A robot's 18 V battery slides down onto this part and connects at the bottom. Datum: floor level at the robot's centre; u across, v outward, z up.

- The pack, 0.68 kg and 75 wide, stands from z = 58 to 171 with its face at v = 188.7. Its tongue is 51.4 wide at v = 180.2 to 184.7, on a 43.4 mm neck.
- A sprung latch on the pack needs a ledge at u = 0, z = 158, v = 182.8.
- Three blades, 8 x 0.8 mm, stand at u = 10, 0 and -10, v = 185. They must be held firmly and kept apart; their 10.4 mm feet rest on the robot's floor, z = 43. Above the feet, from z = 54.5 to 57, their necks are 8.24 wide for a press fit. Leads leave toward the centre. Current: 10 A.
- Screws of 2.9 mm come from below at u = ±24, v = 173, through collars 5.5 across and 1.5 high.
- Room: u = ±45. Above z = 87 it narrows from v = 183 inward, to ±35 at the bay's back wall, v = 174.
- A caster's boss, 17.5 across, stands on the robot's floor at v = 190.3 and u = -23.2, or 23.2 on the robot's other side. Its stem ends at z = 48.3.
- A knock of 10 g pushes the pack outward.
- 20,000 a year.

The material must insulate, hold pressed-in blades and stand some heat at the contacts, so it is PA6-GF30, in a flame-retardant grade: the plain one burns on once a bad contact at 10 A has lit it, and the robot runs unattended. I mould it along v.

A 3 mm back plate carries two rails from z = 80 to 160. Their lips hook over the pack's tongue with 0.3 mm of play. The lips are undercut, so windows in the plate let the mould form them from behind without side cores.

At the foot a shelf 3.5 mm thick grips the blades. Under it each blade's foot has a cell of its own, closed toward the pack and open at the back for its lead, so a loose strand can't bridge two poles. One side core from below forms cells and screw holes.

At 10 g the pack pushes with 67 N, some 72 mm above the floor: 4.8 N m. Two side flanges run out to toes at v = 204, 31 mm from the screws, so each screw sees 4.8 / 0.031 / 2 = 77 N. A small ramped ledge near the top holds the latch.

The model, in CadQuery:

```python
"""Pack mount."""

import math
import cadquery as cq


def slope(angle):
    return math.tan(math.radians(angle))


WALL = 3.5
DRAFT, FINE_DRAFT = 1.0, 0.6  # degrees on walls; on tall ribs and cores
SHUT_OFF = 6  # degrees on the edges of notches and windows, where the halves of a mould close on each other
SIDE, FRONT = "YZ", "XZ"  # sketch planes: (y, z) at a height x; (x, z) at a height -y
PILOT = 2.3
CLEAR = 3.3
SPIGOT_H, SPIGOT_PLAY = 1.5, 0.12  # collars on the floor that locate what is screwed to it
REAR_FLOOR_Z = 39.5
REAR_FLOOR_TOP = REAR_FLOOR_Z + WALL
PACK_Z = (58, 171)
PACK_FACE = 188.7
MOUNT_V, MOUNT_TOP, RAIL_U, RAIL_TOP = (176.6, 179.6), 166, 26, 160
MOUNT_SCREWS, MOUNT_TOE_V = ((24, 173), (-24, 173)), 204
BLADE_U, BLADE_V, BLADE = (10, 0, -10), 185, (8, 38, 0.8)  # plus, the pack's thermistor and protection signal, minus
BLADE_FOOT = 10.4
CATCH_Z = 158
BLADE_GRIP, CELL_U, CELL_HALF, SHROUD = 0.04, (8.6, 0, -8.6), 3.5, (14.2, 193)  # a blade's press fit; each foot stands in a cell of its own, shut toward the bay
CATCH_V = 182.8


def block(x0, x1, y0, y1, start, end, draft=DRAFT, on="XY"):
    """A rectangle extruded from the height start to end, narrowing by its draft."""
    width, depth = x1 - x0, y1 - y0
    base = (
        cq.Workplane(on)
        .workplane(offset=start)
        .center((x0 + x1) / 2, (y0 + y1) / 2)
        .rect(width, depth)
    )
    if not draft:
        return base.extrude(end - start)
    narrowing = 2 * abs(end - start) * slope(draft)
    return (
        base.workplane(offset=end - start)
        .rect(width - narrowing, depth - narrowing)
        .loft(ruled=True)
    )


def post(at, diameter, start, end, draft=DRAFT):
    """A round boss or hole from the height start up to end, narrowing by its draft."""
    length = end - start
    return cq.Workplane(obj=cq.Solid.makeCone(
        diameter / 2, diameter / 2 - length * slope(draft), length, cq.Vector(*at, start), cq.Vector(0, 0, 1)
    ))


def pilot(at, mouth, depth, diameter=PILOT):
    """A cored hole for a thread-forming screw."""
    return post(at, diameter + 0.08, mouth - 0.1, mouth + depth, 0.55)


def spigot(at, clear, floor, play=0.0):
    """A tapered collar round a screw's hole; with play, the socket that goes over it."""
    return post(at, clear + 2.2 + 2 * play, floor - 0.1, floor + SPIGOT_H + play, 10)


back, face = MOUNT_V
rail_z, lip_v, shelf_z = (PACK_Z[0] + 22, RAIL_TOP), 185, PACK_Z[0] - WALL

mount = block(-36, 36, REAR_FLOOR_TOP, MOUNT_TOP, -back, -face, 0, on=FRONT).edges("|Y").fillet(2)

ends = block(-40, 40, *rail_z, -face, -PACK_FACE, SHUT_OFF / 2, on=FRONT)
rail = block(RAIL_U - 4, RAIL_U + 3.6, *rail_z, -face, 0.2 - PACK_FACE, on=FRONT).intersect(ends)
shroud = block(-SHROUD[0], SHROUD[0], REAR_FLOOR_Z, PACK_Z[0], -face, -SHROUD[1], FINE_DRAFT, on=FRONT)
mount = mount.union(rail).union(rail.mirror("YZ")).union(shroud)

for u, v in MOUNT_SCREWS:
    mount = mount.union(block(u - 4.2, u + 4.2, REAR_FLOOR_Z, REAR_FLOOR_TOP + 13, -back, 4.2 - v, FINE_DRAFT, on=FRONT))
for u in (-33, 33):
    mount = mount.union(block(u - 1.1, u + 1.1, REAR_FLOOR_TOP + 1, MOUNT_TOP - 6, -back, 2 - back, on=FRONT))

catch = (
    cq.Workplane(SIDE)
    .polyline([(face - 1, CATCH_Z - 0.05), (CATCH_V, CATCH_Z), (CATCH_V, CATCH_Z + 1), (face - 1, CATCH_Z + 7.5)])
    .close()
    .extrude(5, both=True)
    .intersect(block(-4, 4, 0, 200, -back, -lip_v, on=FRONT))
)
mount = mount.union(catch)

flange = (
    cq.Workplane(SIDE)
    .polyline([
        (face - 1, REAR_FLOOR_TOP),
        (MOUNT_TOE_V, REAR_FLOOR_TOP),
        (MOUNT_TOE_V, PACK_Z[0] - 4),
        (PACK_FACE - 0.3, PACK_Z[0] - 0.5),
        (PACK_FACE - 0.3, RAIL_TOP),
        (face - 1, MOUNT_TOP - 3),
    ])
    .close()
    .extrude(40, both=True)
    .intersect(block(32.4, 35.8, 0, 200, -back, -MOUNT_TOE_V, FINE_DRAFT, on=FRONT))
)
mount = mount.union(flange).union(flange.mirror("YZ"))  # its toes stand on the floor

# the rails' lips are moulded through these windows
window = block(RAIL_U - 6, RAIL_U + 0.1, rail_z[0] - 2, rail_z[1] + 2, -back, -lip_v, FINE_DRAFT, on=FRONT)
mount = mount.cut(window).cut(window.mirror("YZ"))

mount = mount.cut(block(-40, 40, 160, 210, 0, REAR_FLOOR_TOP, 0))
for at in MOUNT_SCREWS:
    mount = mount.cut(pilot(at, REAR_FLOOR_TOP, 11)).cut(spigot(at, CLEAR, REAR_FLOOR_TOP, SPIGOT_PLAY))

# the rooms under the shelf for the blades' feet, and the slots above them
for u in CELL_U:
    mount = mount.cut(block(u - CELL_HALF, u + CELL_HALF, BLADE_V - BLADE_FOOT / 2 - 0.2, SHROUD[1] - 2, shelf_z, REAR_FLOOR_Z, -FINE_DRAFT))
slot_width, slot_length = BLADE[2] - BLADE_GRIP / 2, BLADE[0] + 0.2 - BLADE_GRIP / 2
for u in BLADE_U:
    mount = mount.cut(block(u - slot_width / 2, u + slot_width / 2, BLADE_V - slot_length / 2, BLADE_V + slot_length / 2, shelf_z, PACK_Z[0], 0))

# the leads leave at the back
for u in CELL_U:
    mount = mount.cut(block(u - 3.2, u + 3.2, REAR_FLOOR_Z, shelf_z - 1, -170, -181, on=FRONT))

result = mount
```
